An etched mesh, 0.5 mm thick and 301 mm across, keeps dropped screws and nuts out of a turbomolecular pump, and its edge must be held flat all round without narrowing the 286 mm throat. The mesh lies on a ledge 8 mm below the inlet face, in a recess 302 mm across, and the ledge has six M3 threads, one every 60° on a 294 mm circle; everything must stay under the flange's knife edge, which is 0.65 mm below the inlet face. The place sees high vacuum, chlorine, fluorine and hydrogen bromide, and a bake at 120 °C, and 500 pumps a year need one each.

Six screws alone would hold the thin mesh at six spots, 154 mm apart (π × 294 / 6). A flat ring spreads their grip along the whole edge. It is laser cut from 0.8 mm stainless steel 304 and electropolished, which suits the vacuum and the gases.

The inside diameter is 286 mm, flush with the throat, so the ring costs no pumping area. The outside is 301 mm, like the mesh, and leaves 0.5 mm all round in the recess. That makes the ring 7.5 mm wide: a 5.5 mm M3 head rests on it completely, and the 3.4 mm holes keep 2.3 mm of metal inside and 1.8 mm outside.

Mesh, ring and screw head stack up to 0.5 + 0.8 + 3 = 4.3 mm above the ledge, about 3 mm short of the knife edge.

The part in OpenSCAD (millimetres):

```openscad
// Screen rim. Clamps the mesh on the casing's ledge.

$fn = 96;

CLEAR_M3 = 3.4;

THROAT_R = 143;
SCREEN_R = 150.5;
SCREEN_RIM_T = 0.8;

// Ring of M3 screws
SCREEN_SCREWS_R = 147;
SCREEN_SCREWS_COUNT = 6;

eps = 0.01;

// Upright places round the axis.
module polar(r, count) {
    for (k = [0 : count - 1])
        rotate([0, 0, 360 * k / count])
            translate([0, -r, 0])
                children();
}

module make_ring(inner, outer, height) {
    linear_extrude(height)
        difference() {
            circle(outer, $fn = 360);
            circle(inner, $fn = 360);
        }
}

difference() {
    make_ring(THROAT_R, SCREEN_R, SCREEN_RIM_T);
    polar(SCREEN_SCREWS_R, SCREEN_SCREWS_COUNT)
        translate([0, 0, -eps])
            cylinder(d = CLEAR_M3, h = SCREEN_RIM_T + 2 * eps);
}
```
